Design the piece that turns a staple's legs and carries the hinge of a mini stapler. The datum is the face under the paper, at the staple line.

1. Staples are 12.7 mm wide outside with 6 mm legs. They arrive through 1.2 mm of paper with 120 N, up to 0.5 mm off sideways.
2. The hinge axis is 49 mm back and 5.5 mm up. The pin is 2.4 mm thick, with a 1.8 mm tail riveted over the right side only.
3. A magazine 14.6 mm wide swings on the pin and needs side guidance. Its lower tail edge, 6 mm behind the axis and 4.3 mm below it, must stop at 7.7 degrees of lift.
4. Paper must enter at least 22 mm.
5. A plastic shell supports the piece 2.3 mm below the datum. Its 2.2 mm studs stand 10 and 44 mm back; their spacing varies. A notch 5.4 mm wide in its front rim reaches 7.2 mm ahead of the datum.
6. A 5 mm coil spring passes through, 36.7 mm back.
7. Fingers may push up with 150 N at mid-length.
8. Indoors, touched by hand; 500,000 a year.

Anvil and hinge must stay in line, so one 1 mm DC01 blank makes both. It is formed and pierced in a press tool, case hardened against wear and chrome plated.

The anvil is raised 1.3 mm with 35 degree sides, which suits a shallow draw. Its two grooves are 0.9 mm deep. A steep 3 mm sweep at the outer end turns the leg, and a 10 mm sweep leads it inward. The grooves end 6.94 mm from the centre; a leg 0.5 mm off lands at 6.85 mm.

Side flanges stiffen the plate and rise into ears 14.9 mm apart, which leave the magazine 0.15 mm a side. The ears start 26.5 mm back. A 1.7 mm step across the tail stops the magazine.

The front stud has a round hole and the rear one a 3 mm slot, which takes up the varying spacing. A 6 mm hole clears the spring. A 5 mm tab at the front lies in the shell's notch, with 0.2 mm to spare a side. The squeeze at mid-length relies on the hard case and needs a test.

CAD program (CadQuery, mm):

```python
"""Base plate. The origin is at the staple line, 5.6 mm below the face under the paper; y runs back, z up."""

import cadquery as cq
from math import cos, radians, sin, tan


def turned(y, z, angle):
    """A point (y, z), lifted about the hinge."""
    a = radians(angle)
    return y * cos(a) + z * sin(a), z * cos(a) - y * sin(a)


REACH, STACK = 49, 1.2  # staple line to hinge; 12 sheets, on which the magazine lies level
PIN_D = 2.4
PIN_TAIL = 1.8
LIFT = 7.7
SHEET = 0.8
PLAY = 0.2
FIT = 0.1
EAR_HOLES = (PIN_D + FIT, PIN_TAIL + FIT)
CHANNEL = 13
FLOOR, MAG_TAIL = -3.5, 6  # the magazine's floor and tail, from the hinge
UNDER = FLOOR - SHEET
DIMPLE_Y = -12
PLATE_T, PLATE_Z, PLATE_R = 1, 3.3, 0.8
ANVIL_Y, ANVIL_L, ANVIL_W, ANVIL_H, ANVIL_SLOPE, ANVIL_R = 0.3, 15.8, 5, 1.3, 35, 0.4
PLATE_TOP, ANVIL_TOP = PLATE_Z + PLATE_T, PLATE_Z + PLATE_T + ANVIL_H
PIN_Z, TAIL_Y, THROAT = ANVIL_TOP + STACK - UNDER, REACH + 6.5, 26.5  # the paper stops at the ears
STEP_Y, STEP_R, STEP_H = REACH + 4, (2.5, 1), PIN_Z + turned(MAG_TAIL, UNDER, LIFT)[1] - PLATE_TOP  # the magazine's tail stops on it
EAR_PLAY = 0.3  # in all; the ears guide the magazine from the throat to its tail
EAR_IN = (CHANNEL + EAR_PLAY) / 2 + SHEET
EAR_X, EAR_Y, FLANGE_Y, APRON_Y, TAPER = EAR_IN + PLATE_T, 28.5, 9.5, -4.7, tan(radians(6.5))
FLANGE_X, APRON_X = (EAR_X + (EAR_Y - y) * TAPER for y in (FLANGE_Y, APRON_Y))
TAB_W, TAB_L, TAB_Y, RELIEF_R = 5, 2, -6, 0.7
PLATE = [(0, APRON_Y - 2, 38), (APRON_X, APRON_Y, 5.5), (EAR_X, EAR_Y, 30), (EAR_X, TAIL_Y - 0.3)]
TROUGH = [(19, -13.5), (FLANGE_X, FLANGE_Y), PLATE[2], (EAR_X, TAIL_Y + 8)]  # the flanges run out beside the anvil
EAR = [(-10, 0), (TAIL_Y, 0), (TAIL_Y, PIN_Z - 3), (REACH + 3, PIN_Z + 3.8, 3.5), (THROAT + 3.5, PIN_Z + 0.8, 3),
       (THROAT, ANVIL_TOP, 2), (FLANGE_Y + 0.3, ANVIL_TOP, 0.6), (FLANGE_Y - 0.3, PLATE_TOP + 0.2),
       (4.5, PLATE_TOP + 0.2), (3, PIN_Z), (-10, PIN_Z)]
GROOVE_X, GROOVE_R, GROOVE_ROUND, GROOVE_DEPTH = 4.8, (3, 10), 1.5, 0.9  # turns in a 26/6 leg that lands 0.5 off its place
STUD_Y = 10
STUD_D = 2.2
REAR_STUD_Y, STUD_SLOT = 44, 3  # a second stud holds the shell to the plate against the return spring
PEG_HOLE = 6
PEG_Y = REACH + turned(DIMPLE_Y, UNDER, LIFT / 2)[0]
SIDES = (-1, 1)


def both(half):
    """A whole outline from its right half."""
    return half + [(-u, *rest) for u, *rest in reversed(half) if u]


def outline(corners, plane="XY", origin=(0, 0, 0)):
    """A closed wire with rounded corners, ready to extrude."""
    face = cq.Face.makeFromWires(cq.Wire.makePolygon([cq.Vector(*c[:2]) for c in corners], close=True))
    for u, v, r in (c for c in corners if len(c) == 3):
        corner = min(face.Vertices(), key=lambda p: (p.Center() - cq.Vector(u, v)).Length)
        face = face.fillet2D(r, [corner])
    base = cq.Workplane(plane, origin=origin)
    return base.add(face.outerWire().moved(base.plane.location)).toPending()


def across(corners):
    """A side outline (y, z), drawn out along x."""
    return outline(corners, "YZ", (-20, 0, 0)).extrude(40)


def anvil_edges(height):
    """Selects the edges round the anvil at one height."""
    return cq.selectors.BoxSelector((-9, -5, height - 0.01), (9, 6, height + 0.01))


def pressing(inset):
    """All that lies over the plate's underside (inset 0) or over its top (inset PLATE_T)."""
    z, rest, slope = PLATE_Z + inset, PLATE_T - inset, radians(ANVIL_SLOPE)
    run, step = ANVIL_H / tan(slope) - rest * tan(slope / 2), STEP_Y + rest * tan(slope / 2)
    trough = outline(both(TROUGH))
    if inset:
        trough = trough.offset2D(-inset)
    body = trough.extrude(20).intersect(
        across([(-20, 20), (-20, z), (step - STEP_H / tan(slope), z, STEP_R[0] + rest), (step, z + STEP_H, STEP_R[1] + inset),
                (70, z + STEP_H), (70, 20)])
    )
    body = body.faces("<Z").edges("not |X").fillet(PLATE_R + rest)  # runs on up the step

    anvil = (
        cq.Workplane("XY", origin=(0, ANVIL_Y, z))
        .slot2D(ANVIL_L + 2 * run, ANVIL_W + 2 * run)
        .extrude(ANVIL_H, taper=90 - ANVIL_SLOPE)
    )
    body = body.cut(anvil)
    body = body.edges(anvil_edges(z + ANVIL_H)).fillet(ANVIL_R + inset)
    body = body.edges(anvil_edges(z)).fillet(ANVIL_R + rest)

    # clinch grooves: a steep sweep where the leg lands, a long one toward the middle
    low, r = ANVIL_TOP - GROOVE_DEPTH, GROOVE_ROUND + rest

    def groove(radius, way, angle):
        return (
            cq.Workplane("YZ", origin=(GROOVE_X, 0, 0))
            .moveTo(ANVIL_Y - r, low + GROOVE_ROUND)
            .threePointArc((ANVIL_Y, low + GROOVE_ROUND - r), (ANVIL_Y + r, low + GROOVE_ROUND))
            .close()
            .revolve(angle, (0, low + radius), (way, low + radius))
        )

    grooves = (
        groove(GROOVE_R[0], -1, 60)
        .union(groove(GROOVE_R[1], 1, 25))
        .intersect(cq.Workplane("XY").box(40, 40, z + ANVIL_H + PLAY, centered=(True, True, False)))
        .mirror("YZ", union=True)
    )
    return body.union(grooves)


tab = (
    cq.Workplane("XY", origin=(0, TAB_Y, 0))
    .box(TAB_W, TAB_L, 20, centered=(True, True, False))
    .edges("|Z")
    .fillet(PLATE_T / 2)
)
reliefs = (
    cq.Workplane("XY")
    .pushPoints([(s * FLANGE_X, FLANGE_Y - 0.6) for s in SIDES])
    .circle(RELIEF_R)
    .extrude(20)
)
# a slot takes up the scatter of the studs' spacing
stud_slot = cq.Workplane("XY", origin=(0, REAR_STUD_Y, 0)).slot2D(STUD_SLOT, STUD_D + PLAY, 90).extrude(20)
blank = outline(both(PLATE)).extrude(20).union(tab).cut(reliefs).cut(stud_slot)

plate = pressing(0).cut(pressing(PLATE_T)).intersect(blank).intersect(across(EAR))
plate = plate.cut(cq.Workplane("XY", origin=(0, STUD_Y, 0)).circle((STUD_D + PLAY) / 2).extrude(20))
# room for the return spring
plate = plate.cut(cq.Workplane("XY", origin=(0, PEG_Y, 0)).circle(PEG_HOLE / 2).extrude(20))
for side, d in zip(SIDES, EAR_HOLES):
    plate = plate.cut(cq.Workplane("YZ").center(REACH, PIN_Z).circle(d / 2).extrude(side * CHANNEL))

result = plate
```
